- Position: in the gear chamber at a robot's elbow, on the hollow input that rolls the forearm.
- Seat: a 62 mm pilot, a face 100 mm across, six M6 threads on an 84 mm circle. A 45 mm shaft turns freely through the middle.
- Mate: a 32-tooth pinion of module 2.5, 20° involute, at 145 mm centres. Its teeth overlap the 24 mm behind the seat's face.
- Behind: another gear, 185 mm across, turns at its own speed with its front 28 mm from the seat's face.
- Beside: the pinion of that other gear, its axis 135 mm from this one. Its teeth, 95 mm across, end 26 mm behind the seat's face; its hub, 44 mm across, runs on past the seat.
- Around: a bore of 236 mm.
- Pinion torque: 28.7 N m at the peak, up to 3,000 rpm.
- 200 a year, from a shop without tooth grinding.

At 145 mm centres the pinion's 40 mm radius leaves 105 mm, so the gear has 84 teeth. Its tips measure 215 mm and clear the bore by about 10 mm.

The gear behind decides the rest. A face of 22 mm leaves 6 mm between the two. An M6 head is 6 mm high and would rub, so the six holes are counterbored 7 mm deep and the heads lie below the face. That leaves 15 mm of steel under each head. The other gear's pinion comes closer still: its teeth run 4 mm behind this gear, and its hub 5.5 mm outside the tips.

The teeth are lightly loaded: 28.7 / 0.040 = 720 N, or about 360 MPa of basic contact stress. Quenched and tempered 42CrMo4 carries that without case-hardening. The teeth are hobbed as the last step, since no grinding could correct them after a quench. The bore is ground to 62.04 mm and centres the gear on its pilot.

CAD program (build123d, mm):

```python
"""J4 gear. Its front, on Z = 22, lies on the seat's face; the gear behind is toward -Z."""

import math
from typing import NamedTuple
from build123d import *

WAYS = {"+X": (1, 0, 0), "-X": (-1, 0, 0), "+Y": (0, 1, 0), "-Y": (0, -1, 0), "+Z": (0, 0, 1), "-Z": (0, 0, -1)}
CLEARANCE = {3: 3.4, 4: 4.5, 5: 5.5, 6: 6.6, 8: 9, 10: 11, 12: 13.5, 16: 17.5, 20: 22}
COUNTERBORE = {6: 11, 8: 15, 10: 18, 12: 20, 16: 26, 20: 36}
KEYS = {24: (8, 7, 4), 35: (10, 8, 5), 38: (6, 6, 3.5), 48: (10, 8, 5)}  # DIN 6885 by shaft: wide, high, sunk
LEAD_IN = 0.6
EDGE_BREAK = 0.5
SLIP = 0.04  # play of a pilot
SPLINE_PLAY = 0.02
NECK_CORNER = 1.5


class Holes(NamedTuple):
    """Like holes that enter at spots, on a face that looks along way. A mouth that a hand meets has its edge broken."""

    way: str
    spots: list
    d: float
    depth: float
    thread: float = 0
    pitch: float = 0
    sink: tuple = ()
    reamed: bool = False
    broken: bool = False

    @property
    def drill(self):
        return round(self.d - self.pitch + 0.001, 1)


class Round(NamedTuple):
    """A turned shape along Z: (diameter, from, to) for each step, outside and inside."""

    outer: list
    inner: list = []
    chamfer: float = LEAD_IN


class Gear(NamedTuple):
    """Involute spur teeth; the backlash is one gear's share."""

    module: float
    teeth: int
    z0: float
    z1: float
    backlash: float = 0.08

    @property
    def radius(self):
        return self.module * self.teeth / 2

    @property
    def tip(self):
        return self.module * (self.teeth + 2)


class Recess(NamedTuple):
    """A turned groove round Z, in a shaft or a bore that is mouth across."""

    d: float
    z0: float
    z1: float
    mouth: float
    corner: float = 0


class Splines(NamedTuple):
    """Involute splines that centre on their flanks. Their teeth have 20 degrees and the full depth, and a neck lets the hob run out"""

    module: float
    count: int
    neck: float = 0
    run_out: float = 0
    play: float = SPLINE_PLAY

    @property
    def tip(self):
        return round(self.module * (self.count + 2), 2)

    @property
    def bore(self):
        return round(self.module * (self.count - 1), 2)

    def teeth(self, z0, z1):
        return Gear(self.module, self.count, *sorted((z0, z1)), self.play)

    def cuts(self, end, shoulder):
        """The neck and the teeth on a shaft's end."""
        last = shoulder + math.copysign(self.run_out, end - shoulder)
        return [Recess(self.neck, *sorted((last, shoulder)), self.tip, NECK_CORNER), self.teeth(end, last + math.copysign(NECK_CORNER, shoulder - end))]


def facing(way, at=(0, 0, 0)):
    return Plane(origin=at, x_dir=(0, 1, 0) if WAYS[way][0] else (1, 0, 0), z_dir=WAYS[way])


def polar(radius, degrees):
    return radius * math.cos(math.radians(degrees)), radius * math.sin(math.radians(degrees))


def ring(way, centre, count, circle, start=None):
    start = 180 / count if start is None else start
    return [tuple(facing(way, centre).from_local_coords(polar(circle / 2, start + 360 * k / count))) for k in range(count)]


def clear(way, spots, size, depth, sunk=0):
    return Holes(way, spots, CLEARANCE[size], depth + 1, sink=(COUNTERBORE[size], sunk) if sunk else ())


def key_top(shaft):
    _, high, sunk = KEYS[shaft]
    return shaft / 2 - sunk + high


def keyway(shaft):
    """Width of the keyway in a hub, and its floor from the axis."""
    return KEYS[shaft][0], key_top(shaft) + 0.3


BUFFER_ANGLE = 30
LEVER_SWING = 25
WAYS |= {f"{name} block": (*polar(1, side * (LEVER_SWING - 90)), 0) for name, side in (("right", -1), ("left", 1))}
WAYS |= {f"{name} saddle": (side * along, 0, up) for name, side in (("rear", -1), ("front", 1)) for along, up in [polar(1, BUFFER_ANGLE)]}
J4_GEAR = Gear(2.5, 84, 0, 22)
J4_GEAR_BLANK = Round([(J4_GEAR.tip, J4_GEAR.z0, J4_GEAR.z1)], [(62 + SLIP, J4_GEAR.z0, J4_GEAR.z1)])
J4_GEAR_HOLES = clear("-Z", ring("-Z", (0, 0, 0), 6, 84), 6, J4_GEAR.z1, 7)
WEDGE_ANGLE = 50
WAYS |= {f"{name} wedge": (-across, 0, side * along) for name, side in (("upper", 1), ("lower", -1)) for along, across in [polar(1, WEDGE_ANGLE)]}
CUT = Mode.SUBTRACT


def slab(plane, size, z0, z1, corner=0, at=(0, 0), angle=0, mode=Mode.ADD, taper=0):
    with BuildSketch(plane.offset(z0)) as outline:
        with Locations(at):
            RectangleRounded(*size, corner, rotation=angle) if corner else Rectangle(*size, rotation=angle)
    extrude(outline.sketch, amount=z1 - z0, taper=taper, mode=mode)


def outline_of(plane, points, corner=0):
    turn = sum(a[0] * b[1] - b[0] * a[1] for a, b in zip(points, [*points[1:], points[0]]))
    with BuildSketch(plane) as outline:
        Polygon(*(points if turn > 0 else points[::-1]), align=None)
        if corner:
            fillet(outline.vertices(), corner)
    return outline.sketch


def prism(plane, points, z0, z1, corner=0, mode=Mode.ADD, taper=0):
    extrude(outline_of(plane.offset(z0), points, corner), amount=z1 - z0, taper=taper, mode=mode)


def spun(plane, points, corner=0, mode=Mode.ADD):
    """Revolves (radius, height) points about the plane's normal."""
    half = Plane(plane.origin, x_dir=plane.x_dir, z_dir=-plane.y_dir)
    revolve(outline_of(half, points, corner), Axis(plane.origin, plane.z_dir), mode=mode)


def stepped(steps):
    return [(d / 2, z) for d, z0, z1 in steps for z in (z0, z1)]


def half_section(shape):
    """The corners of a turned shape, up its outside and down its bore, with every outer edge chamfered."""
    points = stepped(shape.outer) + stepped(shape.inner or [(0, shape.outer[0][1], shape.outer[-1][2])])[::-1]
    out = []
    for a, b, c in zip([points[-1], *points], points, [*points[1:], points[0]]):
        back, on = Vector(a) - Vector(b), Vector(c) - Vector(b)
        size = min(shape.chamfer, 0.45 * back.length, 0.45 * on.length)
        if b[0] and size >= 0.3 and on.cross(back).Z > 0:
            out += [tuple(Vector(b) + side.normalized() * size)[:2] for side in (back, on)]
        else:
            out.append(b)
    return out


def drill(*sets):
    for h in sets:
        core, tip = h.drill / 2, -h.depth - 0.3 * h.drill
        points = [(0, 1), (0, tip), (core, -h.depth)]
        if h.thread:
            points += [(core, -h.thread), (h.d / 2, -h.thread)]
        if h.sink:
            points += [(h.d / 2, -h.sink[1]), (h.sink[0] / 2, -h.sink[1])]
        if h.broken:
            points += [(points[-1][0], -EDGE_BREAK), (points[-1][0] + 2 * EDGE_BREAK, EDGE_BREAK)]
        with BuildPart(mode=Mode.PRIVATE) as tool:
            spun(Plane.XY, [*points, (points[-1][0], 1)])
        add([tool.part.moved(Location(facing(h.way, spot))) for spot in h.spots], mode=CUT)


def broach(shaft, z0, z1):
    """Splines, or the keyway for a shaft of that size."""
    if isinstance(shaft, Splines):
        prism(Plane.XY, spline_outline(shaft), z0 - 1, z1 + 1, mode=CUT)
    else:
        wide, floor = keyway(shaft)
        slab(Plane.XY, (floor, wide), z0 - 1, z1 + 1, at=(floor / 2, 0), mode=CUT)


def tooth_gap(gear):
    """For involute teeth of 20 degrees: the base, root and top radius of a gap, and its half angle at any radius."""
    base = gear.radius * math.cos(math.radians(20))
    roll = lambda r: math.degrees(math.tan(a := math.acos(min(1, base / r))) - a)
    half = lambda r: 90 / gear.teeth + math.degrees(gear.backlash / 2 / gear.radius) - roll(gear.radius) + roll(r)
    return base, gear.radius - 1.25 * gear.module, gear.tip / 2 + 0.3, half


def spline_outline(splines):
    """The section of the broach; a groove lies on +X."""
    *_, half = tooth_gap(splines.teeth(0, 0)._replace(backlash=0))
    radii = [splines.bore / 2 - 0.05, (splines.bore + splines.tip) / 4, splines.tip / 2 + 0.15]
    return [polar(r, 360 * k / splines.count + side * (180 / splines.count - half(r))) for k in range(splines.count) for side in (-1, 1) for r in radii[::-side]]


def hob(gear):
    """Cuts the gaps; a tooth stands on +X."""
    base, root, top, half = tooth_gap(gear)
    start = max(base, root)
    radii = [start + (top - start) * (k / 5) ** 1.5 for k in range(6)]
    with BuildSketch() as gap:
        with BuildLine():
            for side in (-1, 1):
                Spline(*[polar(r, side * half(r)) for r in radii])
                if root < start:
                    Line(polar(root, side * half(root)), polar(start, side * half(start)))
            Line(polar(root, -half(root)), polar(root, half(root)))
            Line(polar(top, -half(top)), polar(top, half(top)))
        make_face()
    cutter = Solid.extrude(gap.face().moved(Pos(0, 0, gear.z0)), (0, 0, gear.z1 - gear.z0))
    add([cutter.moved(Rot(0, 0, 360 * (k + 0.5) / gear.teeth)) for k in range(gear.teeth)], mode=CUT)


blank = J4_GEAR_BLANK
gear = J4_GEAR
shaft = 0
holes = J4_GEAR_HOLES

with BuildPart() as piece:
    spun(Plane.XY, half_section(blank))
    if shaft:
        broach(shaft, blank.outer[0][1], blank.outer[-1][2])
    if holes:
        drill(holes)
    hob(gear)

result = piece.part
```
